Hot air enters the bottom of a dryer's desiccant tower while its bed is regenerated. This part insulates the underside of the tower's round base.

- Datum: the base's underside and centre. The base is 884 mm across.
- Four legs, 51 mm square, stand at ±195 mm across and ±330 mm along.
- Each leg already has its foot plate, 104 × 64 mm with 5 mm corner radii, centred at ±215 and ±330 mm. The insulation is fitted afterwards, from below.
- Four M6 studs, 50 mm long, hang from the base at ±220 and ±180 mm. Each has a flange 14 mm across and 2 mm thick at its root, and takes a washer 40 mm across and 1.5 mm thick and a nut.
- Free height under the base: 50 mm; below that are a heater's clamps.
- Base temperature: 270 °C in normal use, 300 °C at the cut-out.
- Quantity: 50 a year.

The insulation must hang under a 300 °C plate and keep its shape, so it is a rigid ceramic fibre board rather than a blanket. The board is routed, which needs no tooling for 50 a year.

It is 38 mm thick. That leaves 12 mm of the free height, and the 50 mm studs still pass through far enough for a washer and nut. With a conductivity of about 0.08 W/mK and 210 K across it, it passes roughly 0.08 × 210 ÷ 0.038 = 440 W/m².

The feet decide the outline. The pad has to rise past them, so the openings are 124 mm across and centred on the foot plates, not on the legs. A foot's corners reach 59 mm from its centre, which leaves about 3 mm. On an 860 mm disc these openings break through the edge and become notches. The price is some bare base round each leg.

The stud holes are 20 mm, so that the board clears the 14 mm flanges and lies flat. An ordinary M6 washer, 12 mm across, would pass through them; the 40 mm washers overlap the board by 10 mm all round.

CAD program (build123d, mm):

```python
"""Tower floor pad. Its face on z = 0 lies against the base's underside, and z points down."""

from build123d import *

BOTH = (1, -1)
PAD_T = 38
FLOOR_PAD_D, FLOOR_PAD_HOLE = 860, 124  # it goes over the feet, and hangs outside, under the base
PAD_STUD_HOLE = 20
PAD_STUDS = [(i * 220, j * 180) for i in BOTH for j in BOTH]
LEG_X = 195
LEG_Y = 330
LEG_FOOT_AT = 20
CUT = Mode.SUBTRACT


def holes(d, points=((0, 0),)):
    with Locations(*points):
        Circle(d / 2, mode=CUT)


def disc(d, t, hole=0, *drilled):
    """A round plate on z = 0; drilled: pairs of a diameter and its places."""
    with BuildPart() as plate:
        with BuildSketch():
            Circle(d / 2)
            if hole:
                holes(hole)
            for size, points in drilled:
                holes(size, points)
        extrude(amount=t)
    return plate.part


TOWER_FEET = [(i * (LEG_X + LEG_FOOT_AT), j * LEG_Y) for i in BOTH for j in BOTH]

result = disc(FLOOR_PAD_D, PAD_T, 0, (FLOOR_PAD_HOLE, TOWER_FEET), (PAD_STUD_HOLE, PAD_STUDS))
```
